- Takes the first knock from anything low at the front of a restaurant robot, whose head overhangs it by 36 mm: 109 kg at 1.2 m/s, 78 J, plus kicks and chair legs.
- Datum: robot centre, y rearward, z from the floor, mm.
- Base plate above: underside at z 84, M4 threads at (±226, −114) and (±54, −246).
- White skin above z 84: half width 241, front at y −260, corner radius 96.
- The rear bumper meets it at y 0. That bumper's 3 mm tongues reach inside this one to y −34 and z 74, with an M4 screw at y −22, z 62 on each side.
- Keep clear of the tyres (y ±86, out to x ±215), of the hubs that turn with them (y ±62, out to x ±228) and of the front castors, which sweep 60 mm about (±140, −177) and come up to 9 mm further forward as the suspension swings.
- A fixed 60 mm threshold wheel stands behind the nose at y −221, z 45; its fork's plate lies under the base plate, out to x ±34 and forward to y −237.
- Front castors touch the floor at y −155; the foot of a 10 degree ramp must pass.
- Wet floors, daily cleaning. 1,500 a year.

A knock has to reach the steel plate without folding the skirt. The bumper is a 3 mm ABS skin from z 28 to 84 with a flange under the plate. At each of the four screws, two gussets 26 mm apart run from the skirt up to a pad. They are only 1.1 mm thick at the foot and 2 mm at the top, so they sink the visible face only a little.

The nose stands 109 mm ahead of the castors' contact, where a 10 degree ramp has risen 19 mm; the lower edge at 28 mm clears it. The skin leans in 1 degree for the mould. Beside the tyres the flange is cut back to 12 mm from the outside, which clears the hubs by 5 mm.

The two lap holes lie across the mould's pull, so they are drilled afterwards, at 4.5 mm. Whether the gussets survive the full 78 J is to be tested.

The part in CadQuery (millimetres):

```python
"""Front bumper."""

import math
import cadquery as cq

SIDES = (1, -1)
WALL = 3
INSIDE_R = WALL / 2
SEAM = 0.3
M4_CLEAR = 4.5
HALF_WIDTH, SIDE_CROWN = 245, 2000
PLAN_END = (264, 800, 100)  # reach, crown, corner
SKIRT_Z = 28
PLATE_Z = 84
BAND_INSET = 4
LEDGE_INSET = 22
PAD_INSET = 36
GUSSET_PITCH = 26
BUMPER_SCREW_INSET = 16
LAP_SCREW_Y, LAP_SCREW_Z = -22, 62
WHEEL_R = 86


def tan(degrees):
    return math.tan(math.radians(degrees))


def corner_centre():
    reach, crown, r = PLAN_END
    a, b = cq.Vector(HALF_WIDTH - SIDE_CROWN, 0), cq.Vector(0, crown - reach)
    span, way = (b - a).Length, (b - a).normalized()
    along = ((SIDE_CROWN - r) ** 2 - (crown - r) ** 2 + span**2) / (2 * span)
    return a + way * along + cq.Vector(way.y, -way.x) * math.sqrt((SIDE_CROWN - r) ** 2 - along**2)


def on_side(y, inset):
    """A point of the plan's left side, and the way out of it."""
    out = cq.Vector(math.sqrt((SIDE_CROWN - inset) ** 2 - y**2), y)
    return cq.Vector(HALF_WIDTH - SIDE_CROWN, 0) + out, out.normalized()


def on_end(x, inset):
    """A point of the plan's front, and the way out of it."""
    reach, crown, _ = PLAN_END
    out = cq.Vector(x, -math.sqrt((crown - inset) ** 2 - x**2))
    return cq.Vector(0, crown - reach) + out, out.normalized()


def plan(z, inset):
    """The front half of the base's outline from above, moved inward."""
    reach, crown, r = PLAN_END
    centre = corner_centre()
    to_side = (centre - cq.Vector(HALF_WIDTH - SIDE_CROWN, 0)).normalized()
    to_end = (centre - cq.Vector(0, crown - reach)).normalized()
    corner = [centre + way * (r - inset) for way in (to_side, (to_side + to_end).normalized(), to_end)]
    side = on_side(corner[0].y / 2, inset)[0]
    left = [(HALF_WIDTH - inset, 0)] + [(p.x, p.y) for p in (side, *corner)]
    ring = left + [(0, inset - reach)] + [(-x, y) for x, y in left[::-1]]
    outline = cq.Workplane("XY", origin=(0, 0, z)).moveTo(*ring[0])
    for k in range(1, len(ring) - 1, 2):
        outline = outline.threePointArc(ring[k], ring[k + 1])
    return outline.close()


def barrel(*levels):
    """A solid through the plan at several (height, inset)."""
    return cq.Workplane(obj=cq.Solid.makeLoft([plan(z, inset).val() for z, inset in levels], True))


def bumper_inset(z):
    return (z - SKIRT_Z) * tan(1)


def bumper_bracket(at, out):
    """A pad under the base plate, and two gussets that carry a knock from the skirt up to it."""
    place = cq.Plane(origin=at + out * BUMPER_SCREW_INSET, xDir=out * -1, normal=(0, 0, 1))
    bracket = (
        cq.Workplane(place)
        .workplane(offset=PLATE_Z - WALL)
        .moveTo(PAD_INSET / 2 + 6, 0)
        .rect(PAD_INSET - 12, GUSSET_PITCH + 6)
        .extrude(WALL)
    )
    (low, low_reach, low_t), (high, high_reach, high_t) = (SKIRT_Z + 3, 6, 1.1), (PLATE_Z - WALL + 0.5, PAD_INSET - 1, 2)
    for s in SIDES:
        gusset = (
            cq.Workplane(place)
            .workplane(offset=low)
            .moveTo(low_reach / 2 + 1.25, s * GUSSET_PITCH / 2)
            .rect(low_reach - 2.5, low_t)
            .workplane(offset=high - low)
            .moveTo(high_reach / 2 + 1.25, s * GUSSET_PITCH / 2)
            .rect(high_reach - 2.5, high_t)
            .loft(ruled=True)
        )
        bracket = bracket.union(gusset)
    return bracket


BUMPER_SEATS = [on_side(-114, BUMPER_SCREW_INSET), on_end(54, BUMPER_SCREW_INSET)]
BUMPER_SCREWS = [(s * at.x, at.y) for at, _ in BUMPER_SEATS for s in SIDES]

body = barrel(
    (SKIRT_Z, 0),
    (PLATE_Z - 2.5, bumper_inset(PLATE_Z - 2.5)),
    (PLATE_Z, BAND_INSET - 0.5),
)
inside = (
    barrel(
        (SKIRT_Z - 1, bumper_inset(SKIRT_Z - 1) + WALL),
        (PLATE_Z - WALL, bumper_inset(PLATE_Z - WALL) + WALL),
    )
    .faces(">Z")
    .edges("not >Y")
    .fillet(INSIDE_R)
)
opening = plan(SKIRT_Z, LEDGE_INSET).extrude(PLATE_Z + 1 - SKIRT_Z)
# room for the hubs
hub_room = (
    cq.Workplane("XY", origin=(0, 0, SKIRT_Z))
    .rect(2 * (HALF_WIDTH - 12), 2 * WHEEL_R)
    .extrude(PLATE_Z + 1 - SKIRT_Z)
    .edges("|Z")
    .fillet(8)
)
# front and rear bumper part in the middle
seam = cq.Workplane("XY").box(600, SEAM, 300)

bumper = body.cut(inside).cut(opening).cut(hub_room).cut(seam)
for seat in BUMPER_SEATS:
    bracket = bumper_bracket(*seat)
    bumper = bumper.union(bracket).union(bracket.mirror("YZ"))

bumper = (
    bumper.faces(">Z")
    .workplane(origin=(0, 0, PLATE_Z))
    .pushPoints(BUMPER_SCREWS)
    .hole(M4_CLEAR)
)

# screws into the rear bumper's tongues, square to the skirt
at, out = on_side(LAP_SCREW_Y, bumper_inset(LAP_SCREW_Z))
at = cq.Vector(at.x, at.y, LAP_SCREW_Z)
out = cq.Vector(out.x, out.y, tan(1)).normalized()
lap_hole = cq.Workplane(cq.Plane(origin=at + out, normal=out * -1)).circle(M4_CLEAR / 2).extrude(10)

result = bumper.cut(lap_hole).cut(lap_hole.mirror("YZ"))
```
